We need a closed box behind the robot's left front lens, to hold its lamp and keep damp and stray light out.

Work in the lens's reference plane, x toward the flank, y up. The window has corners at (-108, -39), (36, -39) and (104, 44), rounded 7, 50 and 7, with an arc through (-25, 27) as its upper side. The lens laps it by 7 all round, and your part is bonded to the lens's curved back, which you get as a file. Over the lamp that back lies about 6 behind the plane.

The lamp's axis is at (28, 3), square to the plane. It is a bulb with an M22 x 1.5 thread, a 34 mm shoulder behind and a tip 32 ahead of that shoulder; its thin nut is 27 across flats and 4 thick. Service must change it from behind, with the box in place. Twenty a year.

The front edge has to follow a curved lens and the back has to hold a nut, so I print it in PA12. The curve then costs nothing, and 20 a year wouldn't carry a mould.

The box has the lens's own outline, so its 3 mm wall stands on the lens's lap, outside the window and out of sight. The back wall, also 3 mm, ends 44 behind the reference plane. With the lamp's shoulder against it, the tip stops 12 behind the plane, about 6 short of the lens.

The lamp passes through a 22.3 hole. Inside, round that hole, a boss 36 across has a hexagonal pocket, 27.4 across flats and 4 deep. It keeps the nut from turning, but it is open toward the lens, and a lamp pushed in from behind would shove the nut out. So the nut is glued into it with epoxy, its thread kept clean, before the box is bonded. Nobody can reach it after that, and the lamp screws in and out from behind with one hand.

The model, in CadQuery:

```python
"""Left lamp housing."""

import math
import cadquery as cq

BOND = 0.15  # glue line
PANEL_NUT = (22, 27, 4)
NOSE_Y, TAIL_Y, HALF_WIDTH, ROOF_Z = -525, 535, 291, 600
BELT_Z = 215
NOSE_SWEEP = (20, 45, 138)  # the nose leans back by these, times the first three powers of the height
SHOULDER_Y = (-215, -85)  # where the nose runs into the flank, at the belt and at the roof
NOSE_PLAN = ((0.47, 0.85, 0.21, 0.55), (0.45, 0.86, 0.07, 0.85))  # fullness of the nose in plan, at the belt and at the roof
NOSE_POINTS, LOFT_ROWS = 14, 9
SHELL_DRAFT, TAIL_CORNER_R = 2, 22
SHELL_WALL = 2.2
LENS_AT, LENS_TURN, LENS_T, LENS_LAP = (205, -445, 275), 45, 2.5, 7
LENS_TIP, LENS_HEEL, LENS_WING, LENS_BROW, LENS_R = (-108, -39), (36, -39), (104, 44), (-25, 27), (7, 50, 7)
LAMP_AT = (28, 3)
HOUSING_DEPTH = 44
HOUSING_WALL = 3
BUTTON_HOLE = 22.3
slope = lambda degrees: math.tan(math.radians(degrees))
LENS_PLANE = cq.Plane(origin=LENS_AT, xDir=(1, slope(LENS_TURN), 0), normal=(slope(LENS_TURN), -1, -2 * slope(SHELL_DRAFT)))


def bezier(points, u):
    n = len(points) - 1
    return sum((cq.Vector(p) * (math.comb(n, i) * u**i * (1 - u) ** (n - i)) for i, p in enumerate(points)), cq.Vector())


def nose_curve(z, half, front, shoulder, plan):
    """Control points of half the nose in plan, from the centre line to the flank."""
    flat, corner_x, corner_y, run_in = plan
    depth = shoulder - front
    return [(0, front, z), (flat * half, front, z), (corner_x * half, front + corner_y * depth, z), (half, front + run_in * depth, z), (half, shoulder, z)]


def shell_row(z):
    """The shell at height z: its nose curve, and the half width, y and corner radius of its tail."""
    t, lean = (z - BELT_Z) / (ROOF_Z - BELT_Z), (z - BELT_Z) * slope(SHELL_DRAFT)
    front = NOSE_Y + sum(k * t ** (i + 1) for i, k in enumerate(NOSE_SWEEP))
    mix = lambda low, high: low + (high - low) * t * t
    return nose_curve(z, HALF_WIDTH - lean, front, mix(*SHOULDER_Y), [mix(*pair) for pair in zip(*NOSE_PLAN)]), HALF_WIDTH - lean, TAIL_Y - lean, TAIL_CORNER_R


def nose_point(z, u, inset):
    """A point of the nose at height z, inset under the skin. u: 0 on the centre line, 1 at the flank."""
    curve = shell_row(z)[0]
    p, along = bezier(curve, u), bezier(curve, u + 1e-4) - bezier(curve, u - 1e-4)
    out = cq.Vector(along.y, -along.x, 0).normalized()
    lean = (bezier(shell_row(z + 1)[0], u) - p).dot(out)
    return p - out * (inset * math.hypot(1, lean))


def section(z, inset):
    """The outline at height z: nose, flanks, tail corners and tail."""
    curve, half, tail, corner = shell_row(z)
    r = corner - inset
    side = [nose_point(z, k / NOSE_POINTS, inset) for k in range(NOSE_POINTS + 1)]
    centre = cq.Vector(half - inset - r, tail - inset * math.hypot(1, shell_row(z + 1)[2] - tail) - r, z)
    reach = side[-1] - centre
    start = math.atan2(reach.y, reach.x) + math.acos(r / reach.Length)
    a, b, c = (centre + cq.Vector(math.cos(t), math.sin(t), 0) * r for t in (start, math.pi / 4, math.pi / 2))
    flip = lambda p: cq.Vector(-p.x, p.y, p.z)
    points = [flip(p) for p in side[:0:-1]] + side
    way = (a - side[-1]).normalized() * (4 * (curve[4][1] - curve[3][1]) / NOSE_POINTS)
    nose = cq.Edge.makeSpline(points, tangents=[flip(way) * -1, way], parameters=list(range(len(points))), scale=False)
    return cq.Wire.assembleEdges(
        [
            nose,
            cq.Edge.makeLine(side[-1], a),
            cq.Edge.makeThreePointArc(a, b, c),
            cq.Edge.makeLine(c, flip(c)),
            cq.Edge.makeThreePointArc(flip(c), flip(b), flip(a)),
            cq.Edge.makeLine(flip(a), points[0]),
        ]
    )


def shell_body(inset):
    """All that lies deeper than inset under the shell's skin; it runs on below the belt."""
    low, high = BELT_Z - 10 - inset, ROOF_Z - inset
    return cq.Solid.makeLoft([section(low + (high - low) * k / (LOFT_ROWS - 1), inset) for k in range(LOFT_ROWS)])


def lens_outline(grown):
    wire = cq.Workplane("XY").moveTo(*LENS_TIP).lineTo(*LENS_HEEL).lineTo(*LENS_WING).threePointArc(LENS_BROW, LENS_TIP).close().val()
    face = cq.Face.makeFromWires(wire)
    for corner, r in zip((LENS_TIP, LENS_HEEL, LENS_WING), LENS_R):
        nearest = min(face.Vertices(), key=lambda v: (v.Center() - cq.Vector(*corner, 0)).Length)
        face = face.fillet2D(r, [nearest])
    return cq.Workplane("XY").add(face.outerWire()).toPending().offset2D(grown)


def make_left_lamp_housing():
    floor = HOUSING_WALL - HOUSING_DEPTH
    body = shell_body(SHELL_WALL + LENS_T + 2 * BOND).moved(cq.Location(LENS_PLANE).inverse)
    pocket = lens_outline(LENS_LAP - HOUSING_WALL).extrude(2 * HOUSING_DEPTH).translate((0, 0, floor))
    nut_seat = (
        cq.Workplane("XY", origin=(*LAMP_AT, floor))
        .circle(PANEL_NUT[1] / 2 + 4.5)
        .polygon(6, (PANEL_NUT[1] + 2 * 0.2) / math.cos(math.pi / 6))  # keeps the glued-in nut from turning, so that the lamp screws in from behind
        .extrude(PANEL_NUT[2])
    )
    lamp_hole = cq.Workplane("XY", origin=(*LAMP_AT, 0)).circle(BUTTON_HOLE / 2).extrude(-HOUSING_DEPTH)
    return (
        lens_outline(LENS_LAP)
        .extrude(HOUSING_DEPTH, both=True)
        .intersect(cq.Workplane(obj=body))
        .cut(pocket)
        .union(nut_seat)
        .cut(lamp_hole)
    )


result = make_left_lamp_housing()
```
